A vacuum lifter carries its pads on two crossbeams that slide along a main beam. Design the piece that joins one crossbeam to that beam.

Datum: centre of the main beam's section at the middle of this piece; y along the beam, z up.
- Main beam: 80 wide, 100 high, corners R8. It must slide by hand with about 1 mm of play a side, and lock with no play in either direction.
- Locking: an M10 hand lever with 20 mm of thread in a weld nut 17 across flats, reached from below on the -x side, at y 25.
- Crossbeam: 40 wide, 60 high, fixed underneath, its centre at y -35.
- On top sits an air manifold, 50 wide and 100 long.
- Load: 930 N downward, acting up to 74 mm from the middle along y.
- Damp halls; 60 a year.

A tube of 90 × 110 × 4 has a bore of 82 × 102, which gives the 1 mm of play without machining, but only if it is bought with its inner weld seam scarfed: a bead left standing can take up the whole 1 mm. The bore is gauged again after galvanising. I saw it 120 mm long. That carries the whole 100 mm manifold, and it keeps the tilt before clamping to 2 mm in 120, about 1°.

The load can act 14 mm beyond the sleeve's end. The inner end then holds down only 930 × 14/120 = 109 N.

The screw goes through the lower corner on the -x side. It draws the sleeve down and sideways until two walls bear on the beam, so one lever removes the play in both directions. The load presses the roof down too, and the screw holds down the inner end.

A flat 24 mm long and 3 mm deep, milled across the corner, gives the nut a seat, with an 11 mm hole for the screw. Only 1 mm of wall is left at the crest there, so I use S355 and rely on the full corner beyond the flat. Galvanising covers the damp.

The model, in OpenSCAD:

```openscad
// Crossbeam sleeve.

$fn = 96;

SLEEVE = [90, 110, 4, 8];  // width, height, wall, corner radius
CLAMP_HOLE = 11;
NUT_FLAT = 24;
NUT_FLAT_DEPTH = 3;  // milled across a sleeve's corner, under its nut
CROSS_SLEEVE = 120;
CROSS_CLAMP = 25;
ROOT2 = sqrt(2);
eps = 0.01;

module rounded_rectangle(width, height, radius) {
    offset(r = radius)
        square([width - 2 * radius, height - 2 * radius], center = true);
}

module tube_section(width, height, wall, radius) {
    difference() {
        rounded_rectangle(width, height, radius);
        rounded_rectangle(width - 2 * wall, height - 2 * wall, radius - wall);
    }
}

// How far the crest of a tube's corner lies from the two middle planes.
function crest(tube) = [for (i = [0, 1]) tube[i] / 2 - tube[3] * (1 - 1 / ROOT2)];

// The flat on a corner on which a weld nut sits, z outward. The sleeve lies along y.
module clamp_seat(sleeve, across, up, along = 0) {
    c = crest(sleeve);
    translate([across * c[0], along, up * c[1]])
        rotate([0, atan2(across, up), 0])
            translate([0, 0, -NUT_FLAT_DEPTH])
                children();
}

module clamp_hole() {
    translate([-NUT_FLAT / 2, -NUT_FLAT / 2, 0])
        cube([NUT_FLAT, NUT_FLAT, 2 * NUT_FLAT_DEPTH]);
    translate([0, 0, -11])
        cylinder(d = CLAMP_HOLE, h = 11 + eps);
}

difference() {
    rotate([90, 0, 0])
        linear_extrude(height = CROSS_SLEEVE, center = true)
            tube_section(SLEEVE[0], SLEEVE[1], SLEEVE[2], SLEEVE[3]);
    clamp_seat(SLEEVE, -1, -1, CROSS_CLAMP)
        clamp_hole();
}
```
